Please design a support for the spill tub of a wet bench. The tub is a polypropylene tray of 12 mm sheet, 1636 mm wide, held at both side walls and by a bulkhead left of the middle. On the right it would span 1110 mm without help, so this part crosses beneath it from front to back, centred 310 mm right of the bench's middle.

Heights are from the floor, depths from the bench's front face. The part ends against the front panel at depth 12 and the back panel at 1128; both are polypropylene. The tub's underside falls evenly from 433 mm at the front to 403 at the rear, and must keep that fall so that it drains. Below lies an open bay whose front opening reaches 310 mm high; keep above that.

Worst case is a blocked drain with the tub full to its rim, 75 litres. This support's share, with the tub's own weight, is 320 N. Acid drips and rinse water may wet it. We build 20 benches a year.

A beam on edge suits this place: there is about 100 mm of height between bay and tub, and depth gives stiffness for little material. It is routed from 20 mm polypropylene sheet, which stands the acid and can be welded to the tub and to both panels.

The lower edge is level at 320 mm, 10 mm above the bay's opening. The upper edge is cut to the tub's slope of 1.5 degrees, so the rib is 113 mm high in front and 83 mm at the rear. The tub then lies on it over its whole depth, but for some 24 mm at each end where its bent edges curve upward, and takes its fall from it, with no packing pieces.

With the load spread and the ends taken as free to turn, the bending moment is 320 N x 1116 mm / 8 = 45 N·m. At mid length the rib is 98 mm high: 45 000 / (20 x 98² / 6) = 1.4 MPa. That is low for a plastic that creeps, and a full tub is a rare event. Nothing has to pass through the rib, so it has no holes.

CAD program (CadQuery, mm):

```python
"""Tub rib, drawn lying on its side: x is the depth from the bench's front, y the height above the rib's lower edge."""

import math
import cadquery as cq

DEPTH = 1140
SHEET = 12
BAR = 20
BACK_Y = DEPTH - SHEET
RIB_Z = 320
TUB_Z = 430
TUB_FALL = 1.5


def tub_floor(y):
    return TUB_Z - (y - DEPTH / 2) * math.tan(math.radians(TUB_FALL))


def under_tub(foot):
    """A wall from that height up to the tub's sloping underside, counted from the bench's front and the wall's foot."""
    top = [(y, tub_floor(y) - SHEET - foot) for y in (BACK_Y, SHEET)]
    return cq.Workplane("XY").polyline([(SHEET, 0), (BACK_Y, 0)] + top).close().extrude(BAR)


result = under_tub(RIB_Z)
```
